People standing above or beside a quarter-turn actuator read its position from this part, which turns with a shaft that stands 20 mm above the housing; the shaft is 14 mm thick, with flats 10 mm apart over its top 10 mm and an M6 thread in its end. It carries four flags at 90 degrees, two yellow ones in line with the shaft's flats and two black ones between them, each an angle 8.3 wide and 1.6 thick that runs from 13 mm off the axis outward and down the side, with a 1.8 mm peg pointing down at 14.5 mm and, at the foot, an inward toe 3 long and 1.2 thick with a 0.6 mm barb. Washers and a circlip up to 22 mm across surround the shaft's foot, and screw holes in the housing lie 43 mm from the axis; 3,000 a year, indoors or under a roof.

A smooth drum has nothing to catch a sleeve, and flags that wrap over its edge show from above and from the side. It is moulded in black ABS, so the yellow flags stand out.

The drum is 39 mm across and 20.5 mm high, with 1.5 mm walls. It hangs over the shaft and hides the circlip, with 1 mm left above the housing. Inside, a socket 8 mm deep and 10.35 mm between its flats turns it with the shaft, and one M6 screw through a 6.6 mm hole holds it down.

Four slots 8.5 mm wide take the flags flush with the surface. The wall steps inward behind each slot, so it stays 1.5 mm thick. A 2 mm hole on top takes the flag's peg, and a notch under the wall lets its toe pass and snap up behind. No glue is needed.

CAD program (CadQuery, mm):

```python
"""Indicator, top up; z = 0 is the drum's lower rim, 1 mm above the housing."""

import math

import cadquery as cq

DRAFT = 1
UPPER_BORE = 14.3
FLATS = 10
DRUM_D, DRUM_H, DRUM_EDGE = 39, 20.5, 2.5
DRUM_WALL, DRUM_SOCKET, DRUM_HOLE = 1.5, 8, 6.6
FLAG_W, FLAG_T, FLAG_REACH = 8.3, 1.6, 13
FLAG_BACK = DRUM_D / 2 - FLAG_T
PEG_D = 2
PEG_AT = 14.5
TOE_T = 1.2
FLAG_PLAY = 0.2


def round_slab(d, height, edge):
    """A disc raised from z = 0 with draft, its top edge rounded."""
    return (
        cq.Workplane("XY")
        .circle(d / 2)
        .extrude(height, taper=DRAFT)
        .faces(">Z")
        .edges()
        .fillet(edge)
    )


def drum():
    return round_slab(DRUM_D, DRUM_H, DRUM_EDGE)


def flag_slot(width):
    """A leg down the drum's side and a short one over its top."""
    back, under, top = FLAG_BACK, DRUM_H - FLAG_T, DRUM_H + 1
    section = (
        cq.Workplane("XZ")
        .polyline([(back, 0), (DRUM_D, 0), (DRUM_D, top), (FLAG_REACH, top), (FLAG_REACH, under), (back - 0.4, under)])
        .close()
        .extrude(width, both=True)
        .edges(cq.selectors.NearestToPointSelector((back - 0.4, 0, under)))
        .fillet(1)
    )
    low = width / 2
    high = low + top * math.tan(math.radians(0.6))
    sides = (
        cq.Workplane("YZ")
        .polyline([(-low, 0), (low, 0), (high, top), (-high, top)])
        .close()
        .extrude(2 * DRUM_D)
    )
    return section.intersect(sides)


def cut_around(body, tool):
    """Cut the tool from the body at each of the four flags."""
    for i in range(4):
        body = body.cut(tool.rotate((0, 0, 0), (0, 0, 1), 90 * i))
    return body


def drum_room():
    room = round_slab(DRUM_D - 2 * DRUM_WALL, DRUM_H - DRUM_WALL, DRUM_EDGE - DRUM_WALL)
    # the wall steps in behind each flag
    room = cut_around(room, flag_slot(FLAG_W + 2 * DRUM_WALL).translate((-DRUM_WALL, 0, -DRUM_WALL)))
    # notches for the flags' toes
    notch = (
        cq.Workplane("XY")
        .rect(2 * (FLAG_BACK + FLAG_PLAY), FLAG_W - 1)
        .extrude(TOE_T + FLAG_PLAY / 2, taper=5)
    )
    return room.union(notch).union(notch.rotate((0, 0, 0), (0, 0, 1), 90))


socket_r = UPPER_BORE / 2 + 0.1
socket_x = (FLATS + 0.35) / 2
socket_y = math.sqrt(socket_r**2 - socket_x**2)
socket_plane = cq.Workplane("XY", origin=(0, 0, DRUM_H - DRUM_WALL - DRUM_SOCKET))

socket = (
    socket_plane.circle(socket_r)
    .extrude(DRUM_SOCKET, taper=0.6)
    .intersect(socket_plane.rect(2 * socket_x, DRUM_D).extrude(DRUM_SOCKET, taper=0.6))
)
hub = (
    socket_plane.moveTo(socket_x, -socket_y)
    .lineTo(socket_x, socket_y)
    .threePointArc((0, socket_r), (-socket_x, socket_y))
    .lineTo(-socket_x, -socket_y)
    .threePointArc((0, -socket_r), (socket_x, -socket_y))
    .close()
    .offset2D(DRUM_WALL)
    .extrude(DRUM_SOCKET, taper=-DRAFT)
)

indicator = (
    drum()
    .cut(drum_room())
    .union(hub)
    .cut(socket)
    .cut(cq.Workplane("XY").circle(DRUM_HOLE / 2).extrude(DRUM_H))
)
indicator = cut_around(indicator, flag_slot(FLAG_W + FLAG_PLAY))
indicator = indicator.cut(
    cq.Workplane("XY").polarArray(PEG_AT, 0, 360, 4).circle(PEG_D / 2).extrude(DRUM_H)
)

result = indicator
```
